A heavy coil spring, 90 mm inside and wound from 30 mm wire, presses on a flat plate in a crawler's track tensioner and has to stay centred on it. From the plate's face, a round stop of 42 mm diameter waits 25 mm away on the same axis, and it must be able to come right up to the plate when the spring yields. The spring's force of 49 to 66 kN goes straight into the plate, so this part sees only side forces, in dirt and damp; 240 are needed each year.

Only the first coil needs to be held, so a short ring on the plate will do. It is 88 mm in diameter, which leaves the spring 1 mm all round. Its straight part is 17 mm long, past the middle of the 30 mm wire, and the last 5 mm taper by 2 mm in radius so that the coil finds its way on.

The stop has to pass through, which rules out a solid boss. A 74 mm bore leaves 16 mm round it and a wall of 7 mm for the side forces.

I turn and part the ring from S355 tube, weld it to the plate and paint the two together. Turning a spigot on the plate itself would mean starting from much thicker plate.

CAD program (build123d, mm):

```python
"""Spring guide."""

from build123d import *

SPRING_WIRE = 30
SPRING_D = 150
GUIDE_R, GUIDE_L, GUIDE_BORE = SPRING_D / 2 - SPRING_WIRE - 1, 22, 74  # the ring that centres the spring's end on the plate
SPIGOT_NOSE = [(GUIDE_R, GUIDE_L - 5), (GUIDE_R - 2, GUIDE_L)]
GUIDE_OUTSIDE, GUIDE_INSIDE = [(GUIDE_R, 0), *SPIGOT_NOSE], [(GUIDE_BORE / 2, 0), (GUIDE_BORE / 2, GUIDE_L)]


def outline(points, plane=Plane.XY):
    with BuildSketch(plane) as sketch:
        with BuildLine():
            Polyline(*points, close=True)
        make_face()
    return sketch.sketch


def half_section(outside, inside=None):
    """Between an outer and an inner outline, both with z rising; solid to the axis without the inner one."""
    inside = inside or [(0, outside[0][1]), (0, outside[-1][1])]
    return outline([*outside, *inside[::-1]], Plane.XZ)


with BuildPart() as guide:
    revolve(half_section(GUIDE_OUTSIDE, GUIDE_INSIDE), Axis.Z)

result = guide.part
```
